Design the forearm of a 500 kg robot: it joins a turning spindle to the wrist and turns with them. Datum is the spindle's flange face.

- Spindle: flange 210 mm, twelve M16 threads on 180 mm starting at 15°, spigot 123.8 mm and 6 mm long.
- Wrist: its flange face is at 772 mm, 210 mm across, with twelve 13.5 mm holes on 180 mm, also from 15°. A 123.8 mm collar enters 12 mm behind that face, and screw heads reach 20 mm behind it, out to a 61.5 mm radius.
- Drive shafts run along the axis and need 70 mm clear.
- Zero setting: an 8 mm gauge pin comes from the fixed housing, at a radius of 119 mm and 0°.

At the spindle, bending reaches 9.2 kNm, and torsion 6.4 kNm at peak. Coolant and spatter outside. 300 a year.

Bending and torsion together call for a round tube. At 150 mm outside with a 14 mm wall, 9.2 kNm gives 49 MPa and 6.4 kNm of torsion adds 17 MPa of shear, which is low for ductile iron and keeps the arm stiff. Sand casting makes tube, flanges and the large radii between them in one piece, with a plain round core.

Both ends have a 124 mm register. The rear one is 8 mm deep for the spigot. The front one is 24 mm deep, because the wrist's screw heads reach in 20 mm.

The rear bolts go in from the forearm's side, so pockets 26 mm wide are cut behind the flange, leaving 17 mm under the heads. The front flange is 34 mm thick and takes M12 threads 30 mm deep. A small lug at the rear carries the reamed hole for the gauge pin.

The model, in build123d:

```python
"""Forearm, with z along its axis toward the wrist. The spindle's flange face, the brief's datum, lies at z = 138, and the wrist's at z = 910."""

import math
from collections import namedtuple
from functools import cache
from build123d import *

FOREARM_LENGTH = 1210
PITCH = {3: 0.5, 4: 0.7, 5: 0.8, 6: 1, 8: 1.25, 10: 1.5, 12: 1.75, 16: 2, 20: 2.5}
CLEARANCE = {3: 3.4, 4: 4.5, 5: 5.5, 6: 6.6, 8: 9, 10: 11, 12: 13.5, 16: 17.5, 20: 22}
COUNTERBORE = {6: 11, 8: 15, 10: 18, 12: 20, 16: 26, 20: 33}
LEAD_IN = 0.8
WRIST_GAUGE = 8
Holes = namedtuple("Holes", "at d depth pitch sink_d sink through reamed flat", defaults=(0, 0, 0, False, False, False))
Seat = namedtuple("Seat", "at steps open")  # steps: (diameter, depth) from the face down; open: the cored opening under the last floor


def on_z(z, x=0, y=0, way=1):
    return Plane((x, y, z), (1, 0, 0), (0, 0, way)).location


def lift(z, turn=0):
    return Pos(0, 0, z) * Rot(0, 0, turn)


def flip(z=0):
    return on_z(z, way=-1)


def polar(r, angle, centre=(0, 0)):
    return centre[0] + r * math.cos(math.radians(angle)), centre[1] + r * math.sin(math.radians(angle))


def bolt_circle(d, count, first=0):
    return [polar(d / 2, first + 360 * k / count) for k in range(count)]


def spots(face, points):
    return [face * Pos(*p) for p in points]


def tapped(at, size, depth, through=False, pitch=0):
    return Holes(at, size, depth, pitch or PITCH[size], through=through)


def clear(at, size, depth, sink=0):
    return Holes(at, CLEARANCE[size], depth, 0, COUNTERBORE[size] if sink else 0, sink, True)


def reamed(at, d, depth, through=False):
    return Holes(at, d, depth, through=through, reamed=True)


SPINDLE_FACE = 138
ROLL_GAUGE_AT = 119
FOREARM_D, FOREARM_WALL, FOREARM_GRIP, FLANGE_D, FLANGE_BOLTS, FOREARM_PILOT = 150, 14, 17, 210, bolt_circle(180, 12, 15), 124
NECK_FACE = -300


def outline(points):
    """A face through corners (x, y) or (x, y, radius)."""
    ends = []
    for before, corner, after in zip(points[-1:] + points[:-1], points, points[1:] + points[:1]):
        at, r = Vector(*corner[:2]), corner[2] if len(corner) > 2 else 0
        back, on = (Vector(*before[:2]) - at).normalized(), (Vector(*after[:2]) - at).normalized()
        half = math.acos(max(-1, min(1, back.dot(on)))) / 2
        ends.append((at + back * (r / math.tan(half)), at + (back + on).normalized() * (r / math.sin(half) - r), at + on * (r / math.tan(half))) if r else (at, None, at))
    edges = []
    for (start, middle, end), following in zip(ends, ends[1:] + ends[:1]):
        edges += [Edge.make_three_point_arc(start, middle, end)] if middle is not None else []
        edges += [Edge.make_line(end, following[0])] if (end - following[0]).length > 1e-6 else []
    return Face(Wire(edges))


def oblong(x0, x1, y0, y1, r=0):
    return outline([(x1, y1, r), (x0, y1, r), (x0, y0, r), (x1, y0, r)])


ADD = Mode.ADD
CUT = Mode.SUBTRACT


def revolved(section, at=Pos()):
    return at * Solid.revolve(Plane.XZ * outline(list(section)), 360, Axis.Z)


def turn(section, at=Pos(), mode=ADD):
    revolve(at * (Plane.XZ * outline(list(section))), Axis(at), mode=mode)


def pad(face, start, end, at=Pos(), mode=ADD):
    """Extrudes a sketch along the z axis of at."""
    extrude(at * lift(start) * face, end - start, dir=Plane(at).z_dir, mode=mode)


def drill(groups):
    tools = []
    for h in groups:
        top = [(h.sink_d / 2, 0), (h.sink_d / 2, -h.sink), (h.d / 2, -h.sink)] if h.sink else [(h.d / 2, 0)]
        tool = revolved([(0, 0), *top, (h.d / 2, -h.depth - h.through), (0, -h.depth - h.through)])
        tools += [at * tool for at in h.at]
    if tools:
        add(tools, mode=CUT)


def bore(seats):
    for seat in seats:
        mouth = seat.steps[0][0] / 2
        floors = [LEAD_IN] + [depth for _, depth in seat.steps]
        walls = [(d / 2, -z) for (d, depth), top in zip(seat.steps, floors) for z in (top, depth)]
        turn([(0, 0), (mouth + LEAD_IN, 0), *walls, (0, -floors[-1])], seat.at, CUT)


FOREARM_END = FOREARM_LENGTH + NECK_FACE


@cache
def forearm_casting():
    r, room, flange = FOREARM_D / 2, FOREARM_D / 2 - FOREARM_WALL, FLANGE_D / 2
    with BuildPart() as forearm:
        turn([(room - 3, SPINDLE_FACE), (flange, SPINDLE_FACE), (flange, SPINDLE_FACE + 24, 4), (r + 2, SPINDLE_FACE + 46, 50), (r, 260), (r, FOREARM_END - 52, 20), (flange - 3, FOREARM_END - 34, 5),
              (flange - 3, FOREARM_END), (room - 3, FOREARM_END), (room - 3, FOREARM_END - 50), (room, FOREARM_END - 70), (room, 220), (room - 3, 200)])
        pad(oblong(r, ROLL_GAUGE_AT + 13, -12, 12, 8), SPINDLE_FACE + 3, SPINDLE_FACE + 24)
        for x, y in FLANGE_BOLTS:
            pad(oblong(0, flange, -COUNTERBORE[16] / 2, COUNTERBORE[16] / 2), 0, 60, Pos(x, y) * lift(SPINDLE_FACE + FOREARM_GRIP, math.degrees(math.atan2(y, x))), CUT)
    return forearm.part


FOREARM_SEATS = [Seat(flip(SPINDLE_FACE), [(FOREARM_PILOT, 8)], 116), Seat(on_z(FOREARM_END), [(FOREARM_PILOT, 24)], 116)]
FOREARM_HOLES = [clear(spots(on_z(SPINDLE_FACE + 90), FLANGE_BOLTS), 16, 90, 90 - FOREARM_GRIP), tapped(spots(on_z(FOREARM_END), FLANGE_BOLTS), 12, 30),
                 reamed([on_z(SPINDLE_FACE + 3, ROLL_GAUGE_AT, way=-1)], WRIST_GAUGE, 21, True)]
casting = forearm_casting()
seats = FOREARM_SEATS
holes = FOREARM_HOLES

with BuildPart() as piece:
    add(casting)
    bore(seats)
    drill(holes)

result = piece.part
```
